- The operator pushes a steel block with a glued silicon ingot into a wire saw by this handle, and draws it out again after the cut. Block and ingot weigh about 16 kg; 25 kg is allowed for.
- Datums: the block's front end face, and its underside, to which the ingot's beam is glued. The face is 78 mm wide up to 15 mm above the underside, with a groove of 6 x 6 mm in each side, 4 to 10 mm above the underside. Two M6 threads in the face lie 23 mm to each side of the middle and 7 mm above the underside.
- The block is drawn out onto the loading fork of a lift trolley. The fork's tines run in the two grooves from the front, with 66 mm between them.
- Nothing may stand below the underside.
- A clamp arm, 16 mm thick, swings in the middle plane in front of the end face. Its tip comes down to 11.8 mm above the underside. Air closes it with about 600 N at the tip, as long as the operator holds a button with one hand.
- During the cut a guard stands 110 mm in front of the end face. The block leaves through a gap 200 mm wide.
- Gloved hands, oil and silicon carbide grit.
- One a saw, 30 a year.

The handle must pass between the fork's tines, and the clamp arm swings through the middle. It is therefore a narrow flat loop, open at the rear. Its sides stand 24 mm apart, which leaves the arm 4 mm on each side. They end in two feet that lie on the block's end face, each held by one M6 screw.

The feet end 30 mm from the middle, 3 mm short of the tines. A loop that takes a gloved hand would be 120 mm wide and run 27 mm into each tine, and the arm would close 15 mm above its front bar, where it would crush fingers.

The sides run forward between the screws, from 12 to 16 mm from the middle, and clear the screws' heads by 2 mm. They are 4 mm wide and 12 mm high. If all 25 kg hung on the front bar, they would bend at 245 N x 77 mm / 192 mm3 = 98 MPa, under half of what 304 bears.

The handle reaches 95 mm forward, so 15 mm remain to the guard. Its front bar is 12 mm square in section, with corner radii of 8 mm outside and 4 mm inside. It lies 1 mm above the block's underside, clear of the gluing.

I mill it from plate of stainless 304: at 30 a year that needs no bending tool or weld, and the steel needs no coating that a gritty rod would rub off. The corners between feet and sides are milled from the side, so that no radius stands under the screws' heads.

A rod pushes and pulls the block, and keeps the hand away from the tines. I ask the lift trolley's designer for it: 400 mm long, 15 mm wide and 20 mm high, with a slot 13 mm wide and 10 mm deep that drops over the front bar. It stands 10 mm above the bar and rises 10 mm more to come off; the open arm leaves it 30 mm. It must come off before the arm closes, for the arm swings through just above the bar.

That leaves one hand free to reach under the arm. I therefore ask the clamp control's designer for a second button, at least 550 mm from the first, too far for one hand and its elbow. The arm must close only while both are held, and only if they were pressed within half a second of each other. Until the saw has this, the arm can crush the free hand with 600 N, and no block may be loaded.

The part in FreeCAD (millimetres):

```python
"""Block handle. A rod that drops over its front bar pushes the block home and pulls it out onto the fork. The clamp arm swings through between its two feet.

Drawn in its place in the machine: the block's end face is at x = -490, its underside at z = 1380 and its middle at y = 0. The operator stands toward -x.
"""

import FreeCAD as App
import Part
from FreeCAD import Vector

X = Vector(1, 0, 0)
BLOCK_X = (-500, -222)
BLOCK_STEP = 10
BLOCK_HANDLE_X, BLOCK_HANDLE_HALF, BLOCK_HANDLE_Z, BLOCK_HANDLE_BAR = (-585, BLOCK_X[0] + BLOCK_STEP), 30, (1381, 1393), 12  # the fork's tines run 33 from the middle
BLOCK_HANDLE_SIDE = 4  # clears the screws' heads
CLAMP_T = 16
M6_HOLE = 6.6


def both(half, middle=0):
    return middle - half, middle + half


def mid(span):
    return sum(span) / 2


def size(span):
    return abs(span[1] - span[0])


def block(xs, ys, zs, r=0):
    """A box between three pairs of faces; r rounds its edges along z."""
    box = Part.makeBox(size(xs), size(ys), size(zs), Vector(min(xs), min(ys), min(zs)))
    if r:
        upright = [e for e in box.Edges if abs(e.tangentAt(e.FirstParameter).z) > 0.9]
        box = box.makeFillet(r, upright)
    return box


xs, ys = BLOCK_HANDLE_X, both(BLOCK_HANDLE_HALF)
arm_way = CLAMP_T / 2 + 4
handle = block(xs, both(arm_way + BLOCK_HANDLE_SIDE), BLOCK_HANDLE_Z, r=8)
handle = handle.fuse(block((xs[1] - BLOCK_HANDLE_BAR, xs[1]), ys, BLOCK_HANDLE_Z, r=2))  # feet
handle = handle.cut(block((xs[0] + BLOCK_HANDLE_BAR, xs[1] + BLOCK_HANDLE_BAR), both(arm_way), BLOCK_HANDLE_Z, r=4))  # open at the rear
for y in both(23):
    point = Vector(xs[1] - BLOCK_HANDLE_BAR, y, mid(BLOCK_HANDLE_Z))
    handle = handle.cut(Part.makeCylinder(M6_HOLE / 2, BLOCK_HANDLE_BAR, point, X))

result = handle.removeSplitter()
Part.show(result)
```
